We need the right-hand side frame of a pavement delivery robot. It joins the floor pan to the rim of the cargo tub and holds the side shell. Datum: x outboard from the robot's mid-plane, y rearward, z up from the ground.

- Pan wall: outer face at x 232, z up to 250; rivets at z 236, y −85, 45, 175 and 305.
- Tub rim: underside at z 486; M4 screws from above at x 246, y −70, 115 and 300.
- Bulkhead: rear face at y −124; rivets at x 244, z 262 and 455; M5 nose screws pass at z 295 and 375.
- Side shell: inner face at x 255; M5 screws at y −75 and 295, z 290 and 445.
- Tub wall: x 230.

Allow the full 245 N payload on this rim. Dry place, 150 a year.

The neighbours meet this frame in three planes, so one sheet with two bends does the job: 2 mm 5052, laser cut and folded, with no tooling. The web lies on the outside of the pan's wall at x 232 to 234. The top edge folds outboard to x 253 and puts its upper face at z 486 under the tub's rim. The front edge folds outboard too, flat against the bulkhead. A notch at the corner keeps the two bends apart.

The payload on the top flange bends it with 245 N × 14 mm = 3.4 N·m. Over 444 mm of 2 mm sheet that is about 12 MPa, so 2 mm is ample. Two windows of 140 x 170 mm with 25 mm corners lighten the web and leave a 30 mm post between them. The rim's holes are 5.4 mm for M4 clinch nuts, since nobody can hold a nut under the flange once the shell is on.

CAD program (CadQuery, mm):

```python
"""Right frame. It is drawn as the left one and then mirrored, so the finished part lies at negative x: the brief's x 232 is x -232 here."""

import math
import cadquery as cq

PAN_X = 232
PAN_SIDE_Y = (-110, 330)
SHEET_T = 2
FLANGE = 20
FRAME_Z = 486
BULKHEAD_Y = -124
RIVET_HOLE = 4.1
CLEAR = {3: 3.4, 4: 4.5, 5: 5.5, 6: 6.6, 8: 9}
CLINCH = {3: (4.2, 6.3, 1.5), 4: (5.4, 7.9, 2), 6: (8.7, 11, 4)}
X, Y, Z = cq.Vector(1, 0, 0), cq.Vector(0, 1, 0), cq.Vector(0, 0, 1)

SIDE_RIVETS = [(y, 236) for y in (-85, 45, 175, 305)]
CORNER_X, CORNER_RIVETS_Z, NOSE_BLOCKS_Z = 244, (262, 455), (295, 375)
SIDE_POSTS = [(y, z) for y in (-75, 295) for z in (290, 445)]
TUB_SIDE_SCREWS = [(246, y) for y in (-70, 115, 300)]


def holes(plane, origin, points, d, depth):
    return cq.Workplane(plane, origin=origin).pushPoints(points).circle(d / 2).extrude(depth)


def flange(start, end, out, up, t, height):
    """A square bend of inside radius t and its leg, on the edge start-end of a sheet's outer face."""
    s = math.sqrt(0.5)
    run = cq.Vector(*end) - cq.Vector(*start)
    return (
        cq.Workplane(cq.Plane(start, out, out.cross(up)))
        .moveTo(0, 0)
        .threePointArc((2 * t * s, 2 * t * (1 - s)), (2 * t, 2 * t))
        .lineTo(2 * t, height)
        .lineTo(t, height)
        .lineTo(t, 2 * t)
        .threePointArc((t * s, 2 * t - t * s), (0, t))
        .close()
        .extrude(run.Length)
    )


def make_left_frame():
    t = SHEET_T
    front, top, back = BULKHEAD_Y + 2 * t, FRAME_Z - 2 * t, PAN_SIDE_Y[1]
    side = (PAN_X, 0, 0)
    nose = (0, BULKHEAD_Y, 0)

    sheet = (
        cq.Workplane("YZ", origin=side)
        .polyline([(front + 4, 222), (back, 222), (back, top), (front + 6, top), (front + 6, top - 6), (front, top - 6), (front, 250), (front + 4, 250)])
        .close()
        .extrude(t)
        .edges("|X and >Y and <Z")
        .fillet(5)
    )
    windows = (
        cq.Workplane("YZ", origin=side)
        .pushPoints([(y, 362) for y in (25, 195)])
        .rect(140, 170)
        .extrude(t)
        .edges("|X")
        .fillet(25)
    )
    return (
        sheet
        .union(flange((PAN_X, front + 6, top), (PAN_X, back, top), Z, X, t, FLANGE + 1))
        .union(flange((PAN_X, front, 250), (PAN_X, front, top - 6), -Y, X, t, FLANGE))
        .cut(windows)
        .cut(holes("YZ", side, SIDE_RIVETS, RIVET_HOLE, t))
        .cut(holes("YZ", side, SIDE_POSTS, CLEAR[5], t))
        .cut(holes("XZ", nose, [(CORNER_X, z) for z in CORNER_RIVETS_Z], RIVET_HOLE, -t))
        .cut(holes("XZ", nose, [(CORNER_X, z) for z in NOSE_BLOCKS_Z], CLEAR[5], -t))
        .cut(holes("XY", (0, 0, FRAME_Z), TUB_SIDE_SCREWS, CLINCH[4][0], -t))
    )


result = make_left_frame().mirror("YZ")
```
